One jaw of a robot's clamp gripper hangs from two parallel beams that slide on rails. Your part ties these beams together near their outer end and takes the push and pull of the air cylinder that moves the jaw.

The beams are 80 mm square box section with 2 mm walls, their centre lines 460 mm apart and level with each other. The cylinder's line runs midway between them, at the same height and parallel to them. Its rod ends at a plate welded to your part's inner face. An M12 cap screw, with an 18 mm head, is put in from the outer side and must seat on that plate.

A pad for a centring link is welded underneath, and an air tank's pad on top.

Force: 1,682 N closing, 1,870 N opening. The gripper rides at the end of a long arm, so mass counts. Indoor use, 600 a year.

The gap between the beams' inner faces is 460 − 80 = 380 mm, and that is the tube's length. It butts between them and is welded all round.

I take the beams' own section, 80 × 80 × 2 mm in S235. The faces then lie flush and equal walls weld well. A solid bar would be many times heavier for no use.

One 22 mm hole goes through both the inner and the outer wall at mid-length. The screw's head passes through it and seats on the plate, and the key follows the same way.

The holes lie where bending is greatest. Taken as a beam on two supports, the tube sees 1,870 × 380 / 4 = 178 N m. With the holes and the rounded corners taken off, the section modulus is about 12,100 mm³, so the stress is 15 MPa. Sawing and drilling are all it needs.

The model, in OpenSCAD:

```openscad
// Left cross tube, drawn standing: its length runs up z from 0. In place it lies level, with x pointing outward and y up.

$fn = 96;
eps = 0.01;

DECK_HALF = 350;
BAR_W = 30;
// milled off each rail's seat and off the pad between carriage and beam; shim under that pad
SKIM = 1;
SHIM_T = 1;
BAR_Y = DECK_HALF - 1 - BAR_W / 2;
GUIDE_H = 40;
PAD_T = 10;
BEAM = 80;
BEAM_WALL = 2;
PAD_STACK = SHIM_T + PAD_T - SKIM;

rail_y = BAR_Y - BAR_W / 2 + SKIM;
out = -1;  // -1 where the beams run between the rails
beam_y = rail_y + out * (GUIDE_H + PAD_STACK + BEAM / 2);
span = 2 * beam_y - BEAM;

w = BEAM;
h = BEAM;
wall = BEAM_WALL;
length = span;
screw_way_d = 22;

module rounded_rectangle(w, h, r) {
    offset(r = r)
        square([w - 2 * r, h - 2 * r], center = true);
}

difference() {
    linear_extrude(height = length)
        difference() {
            rounded_rectangle(w, h, 2 * wall);
            rounded_rectangle(w - 2 * wall, h - 2 * wall, wall);
        }

    // way for the rod's screw
    translate([0, 0, length / 2])
        rotate([0, 90, 0])
            cylinder(d = screw_way_d, h = w + 2 * eps, center = true);
}
```
